Background: a robot's vertical arm slides in two guide blocks, which need a stiff post on the arm's carriage. Datum: the blocks' mounting plane is x = 0 with the post behind it at −x; y from the rail's centre; z from the carriage's deck.

- Two size 20 blocks, 44 × 77.5 mm, centred at z 33 and 113. The lower one reaches 5.75 mm below the deck, which is cut away for the arm from x −1 forward. Each has four M5 threads, 6 mm deep, 32 mm across and 36 mm up.
- M10 screws come up through the deck at x −14 and −48, y 0. Two 5 mm dowels stand 6 mm out of it at x −31, y ±24.
- A stop bar is held by two M6 at x −7.5, z 33 and 113, against a face at y 30 on one arm and y −30 on the other.
- The swinging arm tilts the post with 110 N m about the deck.
- Two per robot, 600 a year.

Stiffness decides here: any tilt at the deck is magnified at the tool far below. So the post is a solid buttress milled from 6061-T6 plate, 60 mm wide and 146 high.

The moment grows toward the deck, and the thickness follows it: 21 mm at the top, then 30, 44 and 62 at the foot. Each inner corner has a 10.5 mm radius. Plain bending stress reaches about 6 MPa. The edge of a screw hole can triple that, to less than 20 MPa, still far below the alloy's yield of about 240 MPa.

The M5 screws come from behind. Their counterbores stop 15 mm short of the front face, so one length, M5 × 20, fits all eight and enters each block by 5 mm.

At the foot, 110 N m puts about 2.1 kN on the farther M10 screw. The dowels fix the guide's direction, and the arm goes back in line after service. M6 threads on both sides let the same part serve either arm.

The model, in OpenSCAD:

```openscad
// Upright. A stepped buttress that holds the vertical arm's guide blocks on its face x = 0

$fn = 96;
eps = 0.01;

PITCH = [[6, 1], [10, 1.5]];
CLEAR = 5.5;  // M5
HEAD_ROOM = 9.5;
// play of a locating fit; the dowels in the arm carriages
SLIP = 0.02;
DOWEL_D = 5;
DOWEL_L = 14;
DOWEL_SUNK = 8;

// the block of the size 20 profile rail
GUIDE_TOP = 30;
GUIDE_HOLE_X = 36;
GUIDE_HOLE_Y = 32;

FRAME_Z = 482;
PROFILE_H = 80;
FRAME_TOP = FRAME_Z + PROFILE_H;
PLATE_Z = FRAME_TOP + GUIDE_TOP;
PLATE_T = 15;
DECK = PLATE_Z + PLATE_T;
UPRIGHT_BLOCKS = [640, 720];
UPRIGHT_W = 60;
UPRIGHT_T = 15;
UPRIGHT_STEPS = [[62, 30], [44, 70], [30, 110], [21, 146]];  // thickness up to each height
UPRIGHT_SCREWS = [[-14, 0], [-48, 0]];
UPRIGHT_DOWELS = [[-31, -24], [-31, 24]];
STOP_BAR_SCREWS = UPRIGHT_BLOCKS;
STEP_R = 10.5;

half = UPRIGHT_W / 2;
last = len(UPRIGHT_STEPS) - 1;
base = UPRIGHT_STEPS[0][0];
top = UPRIGHT_STEPS[last][1];

// A hole up along z, open at z = 0.
module drill(d, depth) {
    translate([0, 0, -eps])
        cylinder(d = d, h = depth + eps);
}

// A blind thread, with its core hole three pitches deeper.
module tap(m, depth) {
    pitch = lookup(m, PITCH);
    drill(m, depth);
    drill(m - pitch, depth + 3 * pitch);
}

// A blind dowel hole, drilled 2 deeper than it is reamed.
module ream(d, depth) {
    drill(d, depth);
    drill(round((d - 0.2) * 10) / 10, depth + 2);
}

module outline() {
    back = [
        for (k = [0 : last - 1])
            each [
                [-UPRIGHT_STEPS[k][0], UPRIGHT_STEPS[k][1]],
                [-UPRIGHT_STEPS[k + 1][0], UPRIGHT_STEPS[k][1] + 6]
            ]
    ];
    // rounds the inner corners of the steps
    offset(r = -STEP_R)
        offset(delta = STEP_R)
            polygon(concat(
                [[0, top], [0, 0], [-base, 0]],
                back,
                [[-UPRIGHT_STEPS[last][0], top]]
            ));
}

module upright_block_screws() {
    for (at = UPRIGHT_BLOCKS, i = [-1, 1], j = [-1, 1])
        translate([0, i * GUIDE_HOLE_Y / 2, at - DECK + j * GUIDE_HOLE_X / 2])
            rotate([0, -90, 0]) {
                drill(CLEAR, UPRIGHT_T + eps);
                translate([0, 0, UPRIGHT_T])
                    cylinder(d = HEAD_ROOM, h = base);
            }
}

module upright() {
    difference() {
        rotate([90, 0, 0])
            linear_extrude(height = UPRIGHT_W, center = true)
                outline();

        upright_block_screws();

        for (p = UPRIGHT_SCREWS)
            translate(p) tap(10, 19);

        for (p = UPRIGHT_DOWELS)
            translate(p) ream(DOWEL_D + SLIP, DOWEL_L - DOWEL_SUNK + 1);

        for (side = [-1, 1], z = STOP_BAR_SCREWS)
            translate([-UPRIGHT_T / 2, side * half, z - DECK])
                rotate([side * 90, 0, 0])
                    tap(6, 16);
    }
}

upright();
```
